- Closes the battery well in the back of a 230 mm toy robot and continues the styling of its back. 100,000 a year.
- Datum, in mm: x = 0 at the robot's middle, y = 0 at the body's seam (rear is negative), z = 0 at the floor.
- Pocket in the white ABS body: x ±24.25, z 112.85 to 171.25. Its seat slopes from y -16.3 at z 113 to y -18.6 at z 171.
- Above the pocket are two windows behind the skin, |x| 4.5 to 10.2, z up to 174, reaching back to y -20.15.
- Below it is a round-ended recess, 8.3 wide, about x 0, z 108.3. An M2.5 nut lies there with its rear face at y -14.6.
- The screw is M2.5 x 12 with a 5 mm head, 3.7 mm of thread at its tip and a 1.85 mm neck. It must stay with the door.
- Three AA cells reach back to y -19.05 and weigh 69 g; they strike the door in a 0.8 m fall.
- A child must not open it without a tool.

The door must hook in, take one screw and keep that screw. It is moulded in ABS like the shell around it, so colour and gloss match.

Two tabs, 4.9 mm wide and 1.4 mm thick, reach 1.7 mm past the top edge into the windows. The door tilts in, and a single screw at the bottom then holds it.

The screw passes an ear with a round end. Under its head is a land 2 mm long with a 2.1 mm hole. The 2.5 mm thread has to be wound through it once; after that the 1.85 mm neck slides freely and the thread can't slip back out. Behind the land, a 2.8 mm bore about 5.4 mm long gives the 3.7 mm thread room to draw back from the nut.

The cells bulge past the sloping seat, so the door is hollowed to a 1.8 mm wall, with a 1.4 mm rim. The raised shield is hollow too, which avoids a thick lump that would sink; the field sunk 0.7 mm into its face leaves 1.1 mm there. Shield, ridges and plates are styling.

With that hollow alone, two thick lumps would remain and sink: the wings beside the shield, 1.8 + 2.2 = 4.0 mm thick, and the ear's root, 4.8 mm between the screw's bore and the hollow. So the hollow goes 2.2 mm deeper behind each wing, which leaves 1.8 mm under its face, and opens there into the shield's hollow. The ear's root has a slot from the seat side, 4.5 mm wide, 6 mm deep and from z 111.2 to 113.1. That leaves 1.5 mm to the screw's bore, 1.4 mm to the hollow, 1.2 mm to the recess for the screw's head, and 2.6 mm to the ear's rear face.

The part in build123d (millimetres):

```python
"""Battery door."""

import math
from bisect import bisect
from functools import cache
from itertools import accumulate
from build123d import *

def box(u0, u1, v0, v1):
    return [(u0, v0), (u1, v0), (u1, v1), (u0, v1)]


WALL = 1.8
BOSS_DRAFT = 1
RIB_DRAFT = 0.6
REAR = -1
TORSO = [(102, 10, 10, 10, 3), (106, 18, 17, 15, 3.5), (110, 25, 20.5, 17, 4), (114, 27.6, 22, 18, 4.2), (124, 27.6, 22, 18, 4.2), (131, 28.8, 22.5, 19.5, 3.8),
         (136, 31.6, 23.5, 22, 3.2), (142, 34.7, 24.3, 24.5, 2.8), (148, 36, 24.5, 26, 2.7), (161, 34.8, 24.3, 26, 3.4), (171, 33.8, 23, 23, 4), (176, 33, 19, 19, 3.6),
         (179, 31, 12.5, 12.5, 3.2), (180.5, 28, 6, 6, 2.8), (181, 24, 1.4, 1.4, 2.6)]
TORSO_PANELS = [(1.2, [(23.3, 184), (31.3, 184), (30.6, 179), (27.5, 171.5), (23, 164), (18.5, 157), (13, 152), (10.5, 163.5), (16.5, 168), (21, 174)]),
                (1.1, [(23, 141.9), (38, 137.5), (33, 131), (21.6, 138.4)]),
                (0.6, [(25.6, 128.9), (32, 128.3), (32, 126.9), (25.6, 127.5)]), (0.6, [(25.6, 121.6), (32, 122), (32, 120.6), (25.6, 120.2)])]
COLLAR = (0.5, [(0, 163.8), (12, 163.8), (22, 170), (25, 183), (21.3, 183), (18.3, 173.5), (13, 168.5), (6.5, 166.3), (0, 165.8)])
DOOR = box(-24, 24, 113.1, 171)
DOOR_TAB = (4.9, 9.8, 1.7)  # from x, to x, length
DOOR_SEAT = ((-16.3, 113), (-18.6, 171))  # y, z at bottom and top
DOOR_SCREW = (0, 108.3)
DOOR_SCREW_Y = -23.5
DOOR_EAR_D = 7.8
EAR_SLOT, EAR_SLOT_Y = box(-2.25, 2.25, 111.2, 113.1), -22.3  # cores the ear's root from the seat side; y of its floor
DOOR_THREAD = (2.5, 3.7)
DOOR_LAND = (2.1, 2)
SHIELD = {20: [(0, 128.5), (8, 129.3), (12.3, 132.5), (17.3, 152.3), (13.5, 161.5), (10, 166.8), (0, 166.8)], 30: [(0, 133), (5, 133.3), (8.3, 135), (12.3, 154), (10.8, 160.5), (8, 164.7), (0, 164.7)]}
SHIELD_FIELD = [(0, 134.7), (4.5, 135), (7, 136), (10.3, 153.5), (9.5, 160), (7, 163.4), (0, 163.4)]
SHIELD_STEP = [(0, 149.7), (4.5, 149.7), (6.5, 152.3), (12, 152.3), (12, 164), (0, 164)]
SHIELD_HEX, SHIELD_DIAMOND = ((0, 157.7), 4), ((9.2, 158), 2.7)
DOOR_WING = (2.2, [(9, 133), (15.3, 135), (16.3, 137.5), (15, 143.3), (11, 145.3)])
WING_HOLLOW = [(8, 135.2), (14.6, 135.7), (15.4, 137.6), (14.2, 142.7), (9.5, 144.8)]  # behind a wing; its inner end opens into the shield's hollow
DOOR_PLATE = (0.5, [(0, 113.8), (5, 113.8), (5, 118), (8.7, 118.5), (8.7, 123), (6.2, 125), (6.5, 127.3), (11, 128), (12, 130.5), (20.5, 128.5), (13.5, 134), (0, 134)])
DOOR_RIDGE = (0.6, [(8, 112), (22, 112), (17, 116.3), (10.3, 116.5)])
UPRIGHT = Plane.ZX  # rows along z, halves along y


def centred(rows):
    return [(s, -half, half, *rest) for s, half, *rest in rows]


def whole(outline):
    """A symmetric outline from its right half, which starts and ends on the centre line."""
    points = [*outline, *((-x, z) for x, z in reversed(outline[1:-1]))]
    return [b for a, b, c in zip(points[-1:] + points, points, points[1:] + points[:1]) if b[0] or a[1] != b[1] or c[1] != b[1]]


def spread(rows, count):
    """Rows at even steps, on curves that pass through the given ones and never overshoot them."""
    steps = [math.hypot(b[0] - a[0], max(abs(v - u) for u, v in zip(a[1:5], b[1:5]))) for a, b in zip(rows, rows[1:])]
    rates = [[(v - u) / h for u, v in zip(a, b)] for a, b, h in zip(rows, rows[1:], steps)]
    slopes = [rates[0], *([2 * p * q / (p + q) if p * q > 0 else 0 for p, q in zip(a, b)] for a, b in zip(rates, rates[1:])), rates[-1]]
    run, out = [0, *accumulate(steps)], []
    for i in range(count):
        k = min(bisect(run, s := i * run[-1] / (count - 1)), len(steps)) - 1
        t, h = (s - run[k]) / steps[k], steps[k]
        out.append([(1 + 2 * t) * (1 - t) ** 2 * a + t * (1 - t) ** 2 * h * p + t * t * (3 - 2 * t) * b + t * t * (t - 1) * h * q for a, b, p, q in zip(rows[k], rows[k + 1], slopes[k], slopes[k + 1])])
    return out


def grown(rows, grow):
    """Rows of the body that lies that far outside (or, if negative, inside) the given one."""
    fine = spread(rows, 200)
    along, first, last = [r[0] for r in fine], fine[0][0], fine[-1][0]

    def row_at(s):
        k = min(max(bisect(along, s), 1), len(fine) - 1)
        return [a + (b - a) * (s - along[k - 1]) / (along[k] - along[k - 1]) for a, b in zip(fine[k - 1], fine[k])]

    out, pick = [], max if grow > 0 else min
    for r in fine[::3] + fine[-1:]:
        s = first - grow + (r[0] - first) * (last - first + 2 * grow) / (last - first)
        near = [(row_at(s + grow * math.sin(t)), grow * math.cos(t)) for t in (math.radians(a) for a in range(-90, 91, 3)) if first - 1e-6 <= s + grow * math.sin(t) <= last + 1e-6]
        low, high, *depths = (pick(way * row[i] + step for row, step in near) for i, way in ((1, -1), (2, 1), (3, 1), (4, 1)))
        spare = max(0.8 - low - high, 0) / 2
        out.append((s, -low - spare, high + spare, *(max(d, 0.4) for d in depths), r[5]))
    return out


def arch(s, low, high, depth, power, slope, base):
    """Half a section: from high to low across the parting, leaning in by the draft. Power 2 is an ellipse, 4 nearly square."""
    middle, half = (low + high) / 2, (high - low) / 2
    lean = min(slope * abs(depth), 0.6 * half)
    turns = [k * math.pi / 200 for k in range(201)]
    rise = [math.sin(t) ** (2 / power) if 0 < k < 200 else 0 for k, t in enumerate(turns)]
    fine = [(s, middle + (half - lean * r) * math.copysign(abs(math.cos(t)) ** (2 / power), math.cos(t)), base + (depth - base) * r) for t, r in zip(turns, rise)]
    run = [0, *accumulate(map(math.dist, fine, fine[1:]))]
    spots = [(bisect(run, d := run[-1] * k / 16) - 1, d) for k in range(1, 16)]
    points = [fine[0], *(tuple(a + (b - a) * (d - run[i]) / (run[i + 1] - run[i]) for a, b in zip(fine[i], fine[i + 1])) for i, d in spots), fine[-1]]
    ways = [Vector(0, -lean, way * depth).normalized() * (run[-1] / 16) for way in (1, -1)]
    return Edge.make_spline(points, ways, parameters=list(range(17)), scale=False)


def with_planes(lofted):
    """The lofted solid, with true planes for those of its faces that are flat."""
    return Solid(Shell([Face(face.outer_wire()) if face.is_planar else face for face in lofted.faces()]))


def body(rows, side, at, grow=0.0, past=0.0):
    """The half of a smooth solid on that side of its parting (0: both halves), grown or shrunk all round. A room reaches past the parting."""
    rows = grown(rows, grow) if grow else rows
    rows = spread(rows, 22 if rows[-1][0] - rows[0][0] < 65 else 36)
    facing, wires = 1 if sum(at.z_dir) > 0 else -1, []
    for k, (s, low, high, minus, plus, power) in enumerate(rows):
        a, b = rows[max(k - 1, 0)], rows[min(k + 1, len(rows) - 1)]
        slope = math.tan(math.radians(2)) * min(math.hypot(1, max(abs(b[1] - a[1]), abs(b[2] - a[2])) / (b[0] - a[0])), 4)
        edges = [arch(s, low, high, way * facing * (plus if way > 0 else minus), power, slope, -way * facing * past) for way in ((side,) if side else (1, -1))]
        wires.append(at * Wire(edges + [Edge.make_line(edges[0] @ 1, edges[0] @ 0)] * bool(side)))
    return with_planes(Solid.make_loft(wires))


def inset(outline, by):
    """The outline with each side moved inward."""
    turn = math.copysign(1, sum(a[0] * b[1] - a[1] * b[0] for a, b in zip(outline, outline[1:] + outline[:1])))
    out = []
    for a, b, c in zip(outline[-1:] + outline, outline, outline[1:] + outline[:1]):
        m, n = (Vector(p[1] - q[1], q[0] - p[0]).normalized() * turn for p, q in ((a, b), (b, c)))
        step = (m + n) * (by / (1 + m.dot(n)))
        out.append((b[0] + step.X, b[1] + step.Y))
    return out


def stepped(levels, axis, radius=0.0):
    """A block through outlines at several levels along an axis: {level: outline}. The outlines are (y, z), (x, z) or (x, y)."""
    wires = []
    for level, outline in levels.items():
        face = Face(Wire.make_polygon([(*p[:"xyz".index(axis)], level, *p["xyz".index(axis):]) for p in outline]))
        wires.append((face.fillet_2d(radius, face.vertices()) if radius else face).outer_wire())
    return Solid.make_loft(wires, ruled=True)


def drafted(outline, axis, root, tip, angle=RIB_DRAFT, true_at=None, radius=0.0):
    """A block that narrows by the draft from root to tip; the outline is its true size at the root, or at the level named."""
    rate = math.tan(math.radians(angle)) * math.copysign(1, tip - root)
    return with_planes(stepped({level: inset(outline, rate * (level - (root if true_at is None else true_at))) for level in (root, tip)}, axis, radius))


def ring(centre, r, count, start=0):
    return [(centre[0] + r * math.cos(math.radians(start + 360 * k / count)), centre[1] + r * math.sin(math.radians(start + 360 * k / count))) for k in range(count)]


def post(at, axis, root, tip, d, angle=BOSS_DRAFT):
    """A round boss or core pin, d across at its tip and wider by the draft at its root."""
    k = "xyz".index(axis)
    plane = Plane((*at[:k], root, *at[k:]), z_dir=[math.copysign(i == k, tip - root) for i in range(3)])
    if not angle:
        return Solid.make_cylinder(d / 2, abs(tip - root), plane)
    return Solid.make_cone(d / 2 + abs(tip - root) * math.tan(math.radians(angle)), d / 2, abs(tip - root), plane)


def turned(profile, axis, arc=360):
    """A solid of revolution: the profile is (place along the axis, radius), and the axis a plane whose x runs along it and whose y is the radius."""
    return Solid.revolve(Face(Wire.make_polygon([axis.from_local_coords(p) for p in profile])), arc, Axis(axis.origin, axis.x_dir))


def capped(profile):
    return [(profile[0][0], 0), *profile, (profile[-1][0], 0)]


def draped(rows, side, at, grow, outline, axis, least):
    """The outline laid on the body that is grown by so much; beside the body it lies at the least depth."""
    fine, k = spread(grown(rows, grow), 120), "xyz".index(axis)
    along = [r[0] for r in fine]

    def on_body(u, v):
        s, across, _ = at.to_local_coords(Vector(*(u, v)[:k], 0, *(u, v)[k:]))
        _, low, high, minus, plus, power = fine[min(bisect(along, s), len(fine) - 1)]
        off = min(abs(2 * across - low - high) / (high - low), 1) if along[0] < s < along[-1] else 1
        return Vector(*(u, v)[:k], side * max((plus if side > 0 else minus) * (1 - off ** power) ** (1 / power), least), *(u, v)[k:])

    sides = [[on_body(a[0] + (b[0] - a[0]) * i / 6, a[1] + (b[1] - a[1]) * i / 6) for i in range(7)] for a, b in zip(outline, outline[1:] + outline[:1])]
    return Wire([Edge.make_spline(points, parameters=list(range(7))) for points in sides])


def panel(rows, side, at, height, outlines, axis="y"):
    """Raised panels with bevelled edges: what lies within the outlines of a body that is larger by their height."""
    larger, k, out = body(rows, side, at, height), "xyz".index(axis), []
    flat = lambda outline, level: Wire.make_polygon([(*p[:k], level * side, *p[k:]) for p in outline])
    for outline in outlines:
        foot, top = inset(outline, -0.75 * height - 0.4), inset(outline, 0.2)
        wires = [flat(inset(foot, -0.4), -3), draped(rows, side, at, -0.6, foot, axis, 1), draped(rows, side, at, height + 0.4, top, axis, 2.5), flat(inset(top, 0.5), 38)]
        out += (larger & Solid.make_loft(wires, ruled=True)).solids()
    return out


def twin_panels(rows, side, panels):
    """Panels on an upright, centred body: each lies across its middle, or once on either side."""
    raised = lambda height, outline: panel(centred(rows), side, UPRIGHT, height, [outline])
    return [s for height, outline in panels for s in (raised(height, whole(outline)) if outline[0][0] == 0 else mirrored(raised(height, outline)))]


def mirrored(shapes):
    return [*shapes, *(s.mirror(Plane.YZ) for s in shapes)]


def joined(shapes):
    return shapes[0].fuse(*shapes[1:])


def stadium(at, width, top):
    """A tongue with a round end about a point, running up to a level."""
    with BuildSketch() as sketch:
        with Locations(at):
            Circle(width / 2)
            Rectangle(width, top - at[1], align=(Align.CENTER, Align.MIN))
    return sketch.face()


def tongue(at, width, top, root, tip):
    """That tongue as a block along y, of that width at its tip and wider by the draft at its root."""
    slope = abs(tip - root) * math.tan(math.radians(1))
    return Solid.make_loft([Plane.XZ.offset(-y) * stadium(at, width + 2 * more, top + more).outer_wire() for y, more in ((root, slope), (tip, 0))], ruled=True)


def seat_y(z):
    (y0, z0), (y1, z1) = DOOR_SEAT
    return y0 + (y1 - y0) * (z - z0) / (z1 - z0)


def behind_seat(by=0.0):
    """All that lies outside the door's sloping seat."""
    return drafted([(seat_y(95) + by, 95), (seat_y(180) + by, 180), (-45, 180), (-45, 95)], "x", -40, 40, 0)


def door_hollow(wall):
    return joined([body(centred(TORSO), REAR, UPRIGHT, -wall) & drafted(inset(DOOR, wall * 0.8), "y", -12, -30, true_at=-18),
                   stepped({-depth + wall * (depth > 25): inset(whole(outline), wall) for depth, outline in SHIELD.items()}, "y"),
                   *twin_panels(TORSO, REAR, [(DOOR_WING[0] - wall, WING_HOLLOW)])])


def door_screw_hole():
    """The land with its lead-in, and behind it the room into which the screw's thread draws back."""
    (d, length), wide = DOOR_LAND, DOOR_THREAD[0] / 2 + 0.15
    return turned(capped([(0, d / 2 + 0.25), (0.25, d / 2), (length, d / 2), (length, wide), (11, wide + 0.1)]), Plane((DOOR_SCREW[0], DOOR_SCREW_Y, DOOR_SCREW[1]), x_dir=(0, 1, 0), z_dir=(0, 0, 1)))


@cache
def make_battery_door():
    torso, top, face = centred(TORSO), DOOR[2][1], -max(SHIELD)
    with BuildPart() as door:
        add(body(torso, REAR, UPRIGHT))
        add(twin_panels(TORSO, REAR, [*TORSO_PANELS[:2], COLLAR, DOOR_PLATE, DOOR_WING, DOOR_RIDGE]))
        add(drafted(DOOR, "y", -12, -34, true_at=-18, radius=1), mode=Mode.INTERSECT)
        add([stepped({-depth: whole(outline) for depth, outline in SHIELD.items()}, "y"), tongue(DOOR_SCREW, DOOR_EAR_D - 0.3, DOOR[0][1] + 1.2, -12, DOOR_SCREW_Y - 1.4),
             *mirrored([drafted(box(*DOOR_TAB[:2], top - 1, top + DOOR_TAB[2]), "y", -15, seat_y(top) - 1.4, 0)])])
        add(behind_seat(), mode=Mode.INTERSECT)
        add([door_hollow(WALL), drafted(whole(SHIELD_FIELD), "y", face + 0.7, face - 1, -30) - drafted(whole(SHIELD_STEP), "y", face + 1, face + 0.3, 30),
             post(DOOR_SCREW, "y", -27, DOOR_SCREW_Y, 5.3, 0), door_screw_hole(), drafted(EAR_SLOT, "y", -15, EAR_SLOT_Y)], mode=Mode.SUBTRACT)
        add([drafted(ring(*SHIELD_HEX, 6), "y", face + 0.8, face - 0.3, 25), *mirrored([drafted(ring(*SHIELD_DIAMOND, 4), "y", face + 1.6, face - 0.3, 10)])])
    return door.part


result = make_battery_door()
```
